Each planet gear of a small reducer needs an end piece on both sides. It keeps the needle cage in and takes the rubbing against the carrier. Heights are from the planet's end face.

- Planet: bore 5.01 mm with a 0.3 mm countersink at each end, 10 mm long, tooth roots 9.3 mm across. Planet, cage and both end pieces must hold together as one unit that slides sideways into the carrier.
- Needle cage: 7 mm long, in the middle of the bore.
- Pin: 3 mm, passes through and doesn't turn with the planet.
- Carrier: an alloy steel window 11.2 mm high, for the planet and two end pieces, with some float.
- The planet turns at 4,000 rpm against the carrier. Spur teeth give no steady end thrust.
- Greased for life, 5 to 40 °C.
- Six per reducer, 6,000 a year.

The unit has to hold together before the pin is in, so each washer gets a hub that is pressed into the planet. The hub is 5.04 mm across, 0.03 mm over the bore. At 1.4 mm long, two of them and the 7 mm cage fill 9.8 of the planet's 10 mm.

The flange is 0.5 mm thick. Two of them and the planet make 11 mm, which leaves 0.2 mm of float in the window. Its 7.5 mm diameter stays inside the tooth roots, so it never meets a mating gear.

The rim rubs on steel at π x 7.5 mm x 4,000/min = 1.6 m/s, with little force. Phosphor bronze suits that in grease. The 3.2 mm bore clears the standing pin by 0.1 mm all round.

Each washer is turned from bar in one chucking with the running face outward, then parted off at the hub. The running face is thus square to the hub and has no parting burr.

CAD program (CadQuery, mm):

```python
"""Thrust washer. Its hub is pressed into the planet, so that two of them shut the needle cage in; the origin lies on the planet's face."""

import cadquery as cq

MOUTH = 0.3  # countersink of holes
PLANET_BORE = 5
PLANET_TRACK_D = PLANET_BORE + 0.01  # ground H6, so that the needles keep their play on an m6 pin
WASHER_D, WASHER_T, WASHER_BORE, WASHER_HUB_L, WASHER_PRESS = 7.5, 0.5, 3.2, 1.4, 0.03

hub = PLANET_TRACK_D + WASHER_PRESS
washer = (
    cq.Workplane("XY")
    .circle(WASHER_D / 2)
    .extrude(WASHER_T)
    .faces("<Z")
    .workplane()
    .circle(hub / 2)
    .extrude(WASHER_HUB_L)
    .faces(">Z")
    .workplane()
    .cskHole(WASHER_BORE, WASHER_BORE + 2 * MOUTH, 90)
)

result = washer
```
